Two M5 countersunk screws hold the front of a carbon heel spring up against a metal block in a prosthetic foot. Something must go between their heads and the laminate, so that the heads do not crush it.

Datum: midway between the screws, on the spring's lower face. The screws are 15 mm apart across the foot, with 90 degree heads 11.2 mm across, and each pulls with about 6 kN. The spring has 8.3 mm holes there. It is 41 mm wide, ends 11 mm ahead of the datum, and stays flat for 20 mm behind it.

A level floor is only about 13 mm below the spring, and the foot sinks as it is loaded, so 3 mm is the most you may use, heads included. Rain and sweat reach it. We need 1,000 a year.

Low height and two sunk heads suggest a flat plate: 304 stainless sheet, 2.5 mm thick, laser-cut, then countersunk in a jig. It needs no forming and no coating against sweat.

The outline is 20 × 32 mm with 6 mm corners, inside the spring's flat front. Less the spring's holes, it bears on about 500 mm², so 12 kN of preload gives 24 MPa on the laminate.

The heads are 3.1 mm high, more than the sheet. They are countersunk to 11.2 mm at the lower face, so they sit flush, and the last 0.6 mm of each cone reaches into the spring's 8.3 mm hole without touching it. The straight part of each hole is 7.7 mm, wide enough to clear the cone. Nothing stands lower than the plate's own 2.5 mm.

The part in FreeCAD (millimetres):

```python
"""Pressure plate."""

import FreeCAD as App
import Part
from FreeCAD import Vector

M5_SUNK = (11.2, 3.1, 3)
HEEL_SCREW_X = 39
HEEL_SCREW_Y = 7.5
PLATE_L, PLATE_W, PLATE_R, PLATE_T, PLATE_HOLE_D = 20, 32, 6, 2.5, 7.7
HEEL_HOLES = [(HEEL_SCREW_X, y) for y in (-HEEL_SCREW_Y, HEEL_SCREW_Y)]


def make_pressure_plate():
    """Spreads the heel screws' load over the laminate, and takes their heads.

    The plate's lower face is at z = 0. The brief's datum, on the spring, is at z = 2.5.
    """
    plate = Part.makeBox(PLATE_L, PLATE_W, PLATE_T, Vector(-PLATE_L / 2, -PLATE_W / 2, 0))
    corners = [e for e in plate.Edges if e.BoundBox.ZLength > PLATE_T / 2]
    plate = plate.makeFillet(PLATE_R, corners)

    hole_r, sink_r = PLATE_HOLE_D / 2, M5_SUNK[0] / 2
    sink_depth = sink_r - hole_r  # 90 degree countersink
    for _, y in HEEL_HOLES:
        plate = plate.cut(Part.makeCylinder(hole_r, PLATE_T + 2, Vector(0, y, -1)))
        plate = plate.cut(Part.makeCone(sink_r, hole_r, sink_depth, Vector(0, y, 0)))
    return plate


result = make_pressure_plate()
Part.show(result)
```
